A twin work lamp on a cleaning crawler needs a mount between its housing and the arm that carries it. Positions count from the middle of the housing's back, which is 68 x 44 mm with 7 mm corners and has M4 threads at 26 mm to each side and 14 mm up and down. A recess in its middle, 48 mm wide, 14 mm high and 10 mm deep, holds the lamp's leads and is potted. The arm is an upright stainless plate, 12 mm thick and 38 mm high, that meets the mount's middle from behind. An M8 x 1 socket with an 11 mm body brings the power in from behind, 17 mm to one side; its plug is keyed and angled, and reaches 16 mm sideways from the socket's axis. The lamp weighs about 0.35 kg and gets shaken, sprayed and knocked. Yearly need: 40.

The lamp must come off for repair while the mount stays on its arm, so the mount is a flat plate welded to the arm and screwed to the housing from behind. It has the housing's outline, 68 x 44 mm with 7 mm corners, and leaves no edge standing out.

For 0.35 kg, 3 mm of 304 is enough, and it welds to the stainless arm. Four 4.5 mm holes give the M4 screws some play after welding. The fifth hole is a plain one of 12 mm. The lamp's cable runs out through it to a free M8 socket, which is tied to the arm so that it can't swing and wear its leads. Once the socket is unplugged and the tie is cut, its body of 11 mm at most passes back through the hole with the lamp. The hole stays 5 mm clear of the arm, which leaves room for the weld.

A socket screwed into an M8 x 1 thread in the plate would need no tie, but it would hold the lamp to its mount: its body would sit behind the plate with its leads potted into the housing in front, so the lamp would come off only if they were cut. Screwed tight, it would also stop with its key at any angle, and could point the 16 mm plug at the arm, which is 11 mm away. The blank is cut by laser and tumbled to take off its edges.

The model, in build123d:

```python
"""Lamp plate. z = 0 is its face on the arm, and the housing's back lies at z = 3; y is up."""

from build123d import *

SIDES = (1, -1)  # left, right
SHEET = 3
CLEAR = {3: 3.4, 4: 4.5, 5: 5.5, 6: 6.6, 8: 9, 10: 11}
LAMP_W = 68
LAMP_H = 44
LAMP_X = 17
LAMP_SCREWS = [(a * 26, b * 14) for a in SIDES for b in SIDES]
CUT = Mode.SUBTRACT


def holes(d, points):
    """Round holes in the sketch at hand."""
    with Locations(*points):
        Circle(d / 2, mode=CUT)


with BuildPart() as plate:
    with BuildSketch():
        RectangleRounded(LAMP_W, LAMP_H, 7)
        holes(CLEAR[4], LAMP_SCREWS)
        holes(12, [(-LAMP_X, 0)])  # the lamp's free socket passes through it
    extrude(amount=SHEET)

result = plate.part
```
